This piece joins the two lenses of a pair of rimless eyeglasses over the nose and carries the nose rests. Datum: its middle, on the plane where it lies on the lens fronts; x sideways, y back, z up.

- Each lens is 2.4 mm thick, with two 1.4 mm holes along y, at x = 11.5 and 14.5 (mirrored for the other lens), z = 0.
- A clear plastic twin bushing fills each pair of holes: bore 0.8 mm, with a head 1.4 mm thick behind the lens.
- A 1.0 mm steel wire for each nose rest starts at x = ±6.5, y = 0.4, z = 0.55. It runs back, 8° outward and 7.5° down.
- A 1 N push at either ear, at x = ±60, y = 114, sideways or upward, must leave no lasting bend.
- No fastener may show in front. The piece is gold coloured and meets sweat.
- 50,000 a year.

Each lens offers the bridge only two small holes, so two barbed pins behind each end press into the bushings. An upward 1 N gives 114 N·mm, or 57 on each pin. It also twists the mount by 47 N·mm, which is 16 N on each pin at their 3 mm pitch. Acting halfway through the lens, 1.2 mm from the bar, this adds 19 N·mm to the outer pin. On the 0.9 mm shank, the sum of 76 N·mm is about 1,060 MPa. I therefore choose stainless 420 hardened to 48 HRC, which yields at about 1,300 MPa, and flare the pin's root. How the soft bushings spread the load is uncertain, so this needs a load test.

Metal injection moulding forms bar, pins and studs in one piece, with the barbs on the parting line. Four 1.0 mm barbs start 1.6 mm from the bar; the last two swell the bushing's head behind the lens.

Its flat back runs 1.0 mm past the outer pins, which keeps the inner pin's pull to about 27 N when a temple is spread. The bar is 2.1 mm thick and arches up by 1.7 mm. 1.2 mm studs for the wires keep welding heat off the bar. Gold plating follows welding, then a bake at about 200 °C, as hydrogen from the plating can crack steel this hard.

The part in CadQuery (millimetres):

```python
"""Bridge. An arched bar with a pair of pins behind each end, and a stud for each pad arm."""

import cadquery as cq

HOLE_PITCH = 3
PIN_D, PIN_SHANK, PIN_ROOT, PIN_TIP_D = 0.9, 0.8, 0.1, 0.6  # plain shank on a flared root, where it is bent most
BARB_D, NECK_D = 1, 0.7  # the necks take the plastic that the barbs push aside
BARB_START, BARB_PITCH, BARBS = 1.6, 0.5, 4  # the last two swell the bushing's head behind the lens
BRIDGE_L, BRIDGE_H, BRIDGE_T, BRIDGE_Z = 31.5, 1.7, 2.1, 2.4
ARCH_SPAN, ARCH_RISE, ARCH_H = 22, 1.7, 1.5
BRIDGE_SEAT_X = 13
BAR_END_R, BAR_FRONT_R, BAR_BACK_R = 0.7, 0.6, 0.25
ARM_X = 6.4
ARM_Z = 3
STUD_D = 1.2
STUD_L = 0.4
ARM_DIP = 10
ARM_SPLAY = 5
PAD_SLANT = 22
ARM_AT = (
    cq.Location((ARM_X, 0, ARM_Z))
    * cq.Location((0, 0, 0), (0, 1, 0), 90 - PAD_SLANT)
    * cq.Location((0, 0, 0), (1, 0, 0), ARM_SPLAY)
    * cq.Location((0, 0, 0), (0, 0, 1), -ARM_DIP)
    * cq.Location((0, STUD_L, 0))
)


def barbed_pins():
    """Two pins along y from the back of a bar; each barb has a ramp toward the tip."""
    necks = [BARB_START + k * BARB_PITCH for k in range(BARBS)]
    tip = necks[-1] + BARB_PITCH
    pin = (
        cq.Workplane("ZY")
        .polyline([(0, 0), (PIN_D / 2 + PIN_ROOT, 0), (PIN_D / 2, PIN_ROOT), (PIN_D / 2, PIN_SHANK),
                   *((d / 2, y) for y in necks for d in (NECK_D, BARB_D)), (PIN_TIP_D / 2, tip), (0, tip)])
        .close()
        .revolve(360, (0, 0, 0), (0, 1, 0))
    )
    return pin.translate((-HOLE_PITCH / 2, 0, 0)).union(pin.translate((HOLE_PITCH / 2, 0, 0)))


def arch(path, z, rise, reach):
    """A line of the bridge from end to end: straight, an S of two equal arcs up to the crown, and down again."""
    side = 1 if reach > 0 else -1
    foot, knee = side * ARCH_SPAN / 2, side * ARCH_SPAN / 4
    return (
        path.lineTo(foot, z)
        .tangentArcPoint((knee, z + rise / 2), relative=False)
        .threePointArc((0, z + rise), (-knee, z + rise / 2))
        .tangentArcPoint((-foot, z), relative=False)
        .lineTo(-reach, z)
    )


end, thinning = BRIDGE_L / 2, (BRIDGE_H - ARCH_H) / 2
face = cq.Workplane("XZ").moveTo(end, -BRIDGE_H / 2)
face = arch(face, -BRIDGE_H / 2, ARCH_RISE + thinning, end).lineTo(-end, BRIDGE_H / 2)
face = arch(face, BRIDGE_H / 2, ARCH_RISE - thinning, -end).close()

bridge = (
    face.extrude(BRIDGE_T)
    .edges("|Y and (<X or >X)").fillet(BAR_END_R)
    .faces("<Y").edges().fillet(BAR_FRONT_R)
    .faces(">Y").edges().fillet(BAR_BACK_R)
)

pins = barbed_pins()
for x in (BRIDGE_SEAT_X, -BRIDGE_SEAT_X):
    bridge = bridge.union(pins.translate((x, 0, 0)))

stud = cq.Workplane("XZ").circle(STUD_D / 2).extrude(2 * STUD_L)
stud = cq.Workplane(obj=stud.val().moved(ARM_AT)).translate((0, 0, -BRIDGE_Z))
bridge = bridge.union(stud).union(stud.mirror("YZ"))

result = bridge
```
